- Turns with a robot's shoulder reducer and pulls the rod that moves the forearm. Datum: reducer axis and output face, z away from it.
- Reducer: Ø160 output, nine M12 on Ø130 in threes (18° apart, about 60°, 180° and 300°); bolts enter 14 mm. A Ø5 pin at radius 45, −60°. Grease leaves at radius 62, at 0°, 120° or 240°, and must reach a plug.
- Rod pin at x = −300: Ø36 spigot, 40 long, from a face at z = 43. An end plate, Ø66 × 8, holds it from behind. The rod pulls at z = 65.
- With the forearm level, a Ø6 gauge pin enters at (−165, 0) from the reducer's side.
- Torque 770 N m rated, 2310 peak. Rod force up to 16.7 kN, 27.5° off the crank's line.
- Ø40 buffers meet its edge at (39, 113), facing +x; (−174, 72), facing up; and (−319, −42), facing down.
- 200 a year.

The rod pulls 55 mm beside the crank's middle, and that decides the section. At the worst angle 14.8 kN runs along the crank and bends it sideways with 815 N m. Where the arm is about 81 × 24 mm this gives 105 MPa; in the crank's own plane the rod's line passes 16 mm from the middle of that section, so bending there adds 10 and the pull itself 8, and the twist 33 in shear, about 135 together. Ductile iron yields at 320, so 24 mm is enough.

I cast it in sand with drafted sides and machine only the seats. The hub has a register 4 mm deep and blind M12 threads 17 mm deep, with about 4 mm of iron under them against the grease. A drilled way leads the grease to a plug in the rim.

A boss rises to the rod pin's face for a seat 40 mm long, and a recess behind it takes the pin's end plate. A horn on the hub meets the first buffer; the crank's own edge meets the other two. A 6 mm gauge hole fixes the zero position.

CAD program (FreeCAD, mm):

```python
"""Crank. z = 0 is the middle of its arm's thickness; the reducer's output face lies at z = -10."""

import math
import FreeCAD as App
import Part
from FreeCAD import Vector


def polar(radius, angle, at=(0, 0)):
    return (at[0] + radius * math.cos(math.radians(angle)), at[1] + radius * math.sin(math.radians(angle)))


def swung(at, angle):
    """That place, turned anticlockwise about the origin."""
    return polar(at[1], angle + 90, polar(at[0], angle))


def triples(circle):
    """Nine places in three groups: the posts of a cycloidal reducer's carrier."""
    return [polar(circle / 2, post + step) for post in (60, 180, 300) for step in (-18, 0, 18)]


EYE = "eye"  # in an outline: a circle about that point, not a rounded corner
MID = [(0, 0)]
CRANK = 300
TAIL_ANGLE = 184.5  # of tail and crank, from the forearm's line
J3_RANGE = (-20, 105)
DRAFT = 1.2
BREAK = 0.5  # lead-in of the bored seats
PITCH = {3: 0.5, 4: 0.7, 5: 0.8, 6: 1, 8: 1.25, 10: 1.5, 12: 1.75}
FLAT_RUN_OUT = 1.6
REAM_RUN_OUT = 0.5  # drilled past a reamed hole
POINT, JIG_POINT = 140, 118  # carbide drills, and those of the drill press
DOWEL = 6
DOWEL_L = 16
DOWEL_OUT = 6
DIAMOND_SHANK = 5
GAUGE_HOLE = 12  # deep, 6 H7: with the forearm level, a pin in this hole gives the crank its zero
GREASE_WAY, GREASE_THREAD = 8, 14  # behind a plug M10
BUFFER = (40, 20)
BUFFER_PAD = 2
OVERRUN = 0.5
FRONT_LEAN = 16
FRONT_OFF = 116
FRONT_LEG = -51
OUTPUT_FACE = 105
OUTPUT_D = 160
OUTPUT_PILOT = 4
OUTPUT_BOLTS = triples(130)
OUTPUT_DOWEL, OUTPUT_PORT = polar(45, 60), 62  # grease goes in at the motor plate and out here, through the hub
ROD_BEARING = (25, 52, 15)
LIP = 3
GAP = 4
ROD_SEAT_D = 36
ROD_SEAT_L = 40
END_PLATE_D = 66
TAIL_FACE = 18
CRANK_Y, CRANK_HALF, CRANK_HUB_D, CRANK_BOSS_D, CRANK_PAD, CRANK_THREAD = 95, 12, 178, 80, 2, 17
CRANK_SHAPE = [(0, 0, 91, EYE), (-210, 68, 250), (-CRANK, 0, 46, EYE), (-215, -6, 70)]
CRANK_GAUGE = 165
CRANK_GREASE = 0
ROD_FACE = ROD_BEARING[2] + LIP
ROD_Y = TAIL_FACE + GAP + ROD_FACE


def level(z, way=1):
    """The placement at height z, looking up (way 1) or down; its x is the piece's, so seen from below y is mirrored."""
    return App.Placement(Vector(0, 0, z), App.Rotation(Vector(1, 0, 0), 0 if way > 0 else 180))


def edgewise(at, angle, z=0):
    """The upright placement at a place that looks along that angle; its x is the piece's z."""
    x, normal = Vector(0, 0, 1), Vector(*polar(1, angle), 0)
    return App.Placement(Vector(*at, z), App.Rotation(x, normal.cross(x), normal, "ZXY"))


def wheels(stops):
    """An outline as arcs (x, y, signed radius, outward angle in, outward angle out); straight lines join them."""
    def outward(a, b):
        ra, rb = (s[2] if EYE in s else 0 for s in (a, b))
        return math.degrees(math.atan2(b[1] - a[1], b[0] - a[0]) - math.acos((ra - rb) / math.dist(a[:2], b[:2])))

    arcs = []
    for before, stop, after in zip(stops[-1:] + stops[:-1], stops, stops[1:] + stops[:1]):
        start, turn = outward(before, stop), (outward(stop, after) - outward(before, stop)) % 360
        if EYE in stop:
            arcs.append((*stop[:3], start, start + turn))
        else:
            turn -= 360 * (turn > 180)
            radius = math.copysign(stop[2], turn)
            arcs.append((*polar(-radius / math.cos(math.radians(turn / 2)), start + turn / 2, stop), radius, start, start + turn))
    return arcs


def outline(stops, inset=0, z=0):
    """The wire at height z along an anticlockwise run of rounded corners (x, y, radius) and eyes."""
    arcs = [[Vector(*polar(r - inset, angle, (x, y)), z) for angle in (a, (a + b) / 2, b)] for x, y, r, a, b in wheels(stops)]
    edges = []
    for arc, after in zip(arcs, arcs[1:] + arcs[:1]):
        edges += [Part.Arc(*arc).toShape(), Part.makeLine(arc[2], after[0])]
    return Part.Wire(edges)


def slab(stops, half, edge):
    """A cast body: widest at the parting z = 0, drafted both ways, with rounded edges."""
    inset = half * math.tan(math.radians(DRAFT))
    body = Part.makeLoft([outline(stops, inset, -half), outline(stops), outline(stops, inset, half)], True, True)
    rims = [e for e in body.Edges if all(abs(v.Z - half) < 1e-5 for v in e.Vertexes) or all(abs(v.Z + half) < 1e-5 for v in e.Vertexes)]
    return body.makeFillet(edge, rims)


def boss(at, d, foot, top):
    """A round cast boss, d across at its foot and drafted toward its top."""
    height = abs(top - foot)
    return Part.makeCone(d / 2, d / 2 - height * math.tan(math.radians(DRAFT)), height, Vector(*at, foot), Vector(0, 0, 1 if top > foot else -1))


def sink(part, face, places, corners):
    """Cuts holes of one half section (radius, depth) into a face."""
    points = [Vector(0, 0, 0), *[Vector(r, 0, -depth) for r, depth in corners], Vector(0, 0, 0)]
    tool = Part.Face(Part.makePolygon(points)).revolve(Vector(0, 0, 0), Vector(0, 0, 1), 360)
    return part.cut([tool.transformed((face * App.Placement(Vector(*p, 0), App.Rotation())).toMatrix()) for p in places])


def hole(part, face, places, d, depth):
    return sink(part, face, places, [(d / 2, 0), (d / 2, depth), (0, depth)])


def seat(part, face, places, d, depth, lead=(BREAK, BREAK)):
    """A bored seat, H7, with its lead-in."""
    return sink(part, face, places, [(d / 2 + lead[0], 0), (d / 2, lead[1]), (d / 2, depth), (0, depth)])


def tap_drill(size):
    return round(size - PITCH[size] + 0.01, 1)


def drilled(part, face, places, d, depth):
    return sink(part, face, places, [(d / 2, 0), (d / 2, depth), (0, depth + d / 2 / math.tan(math.radians(JIG_POINT / 2)))])


def tapped_flat(part, face, places, size, depth):
    """A blind thread with a flat floor, where grease stands over it and little wall is under it."""
    core, floor = tap_drill(size) / 2, depth + FLAT_RUN_OUT * PITCH[size]
    return sink(part, face, places, [(size / 2, 0), (size / 2, depth), (core, depth), (core, floor), (0, floor)])


def reamed(part, face, places, depth, d=DOWEL, point=POINT):
    """A blind hole to H7, with the drilled run-out under it."""
    core = d / 2 - 0.1
    return sink(part, face, places, [(d / 2, 0), (d / 2, depth), (core, depth), (core, depth + REAM_RUN_OUT), (0, depth + REAM_RUN_OUT + core / math.tan(math.radians(point / 2)))])


def hub_rim(face, angle, hub, drop):
    return face * edgewise(polar(hub / 2, angle), angle, -drop)


def grease_way(part, face, angle, hub, drop, port=OUTPUT_PORT):
    """From a reducer's output face into the hub, and out to a plug in its rim."""
    rim = hub_rim(face, angle, hub, drop)
    part = drilled(part, face, [polar(port, angle)], GREASE_WAY, drop)
    part = drilled(part, rim, MID, tap_drill(10), hub / 2 - port + GREASE_WAY / 2)
    return hole(part, rim, MID, 10, GREASE_THREAD)


def output_face(part, face, thread):
    """A register, a diamond pin's hole and nine blind threads for the output of a shoulder reducer."""
    floor = face * level(-OUTPUT_PILOT)
    part = seat(part, face, MID, OUTPUT_D, OUTPUT_PILOT)
    part = tapped_flat(part, floor, OUTPUT_BOLTS, 12, thread)
    return reamed(part, floor, [OUTPUT_DOWEL], DOWEL_L - DOWEL_OUT, DIAMOND_SHANK)


CRANK_HUB_Z, CRANK_SEAT_Z = CRANK_Y - OUTPUT_FACE - OUTPUT_PILOT, CRANK_Y - ROD_Y - ROD_FACE - GAP
CRANK_OUTLET = (level(CRANK_HUB_Z + OUTPUT_PILOT, -1), CRANK_GREASE, 2 * CRANK_SHAPE[0][2], -CRANK_HUB_Z - OUTPUT_PILOT)
CRANK_HORN = [(*swung((FRONT_OFF + x, FRONT_LEG + BUFFER_PAD + BUFFER[1] + y), J3_RANGE[1] + OVERRUN + 180 - TAIL_ANGLE - FRONT_LEAN), 4) for x, y in ((-46, 0), (20, 0), (20, 20), (-46, 64))]


def crank_body():
    body = slab(CRANK_SHAPE, CRANK_HALF, 4)
    for piece in (
        slab(CRANK_HORN, CRANK_HALF - 1, 3),
        boss((0, 0), CRANK_HUB_D - 4, 0, CRANK_HUB_Z),
        boss((0, 0), CRANK_HUB_D - 18, 0, CRANK_HALF + CRANK_PAD),
        boss((-CRANK, 0), CRANK_BOSS_D, 0, CRANK_SEAT_Z),
    ):
        body = body.fuse(piece).removeSplitter()
    return body.cut(Part.makeCone(50, 38, 15, Vector(0, 0, CRANK_HALF + CRANK_PAD + 1), Vector(0, 0, -1)))


crank = crank_body()
crank = output_face(crank, level(CRANK_HUB_Z, -1), CRANK_THREAD)
crank = grease_way(crank, *CRANK_OUTLET)
crank = reamed(crank, level(-CRANK_HALF, -1), [(-CRANK_GAUGE, 0)], GAUGE_HOLE)
crank = seat(crank, level(CRANK_SEAT_Z), [(-CRANK, 0)], ROD_SEAT_D, ROD_SEAT_L)
crank = hole(crank, level(-CRANK_HALF, -1), [(-CRANK, 0)], END_PLATE_D + 2, CRANK_HALF + CRANK_SEAT_Z - ROD_SEAT_L)

result = crank.removeSplitter()
Part.show(result)
```
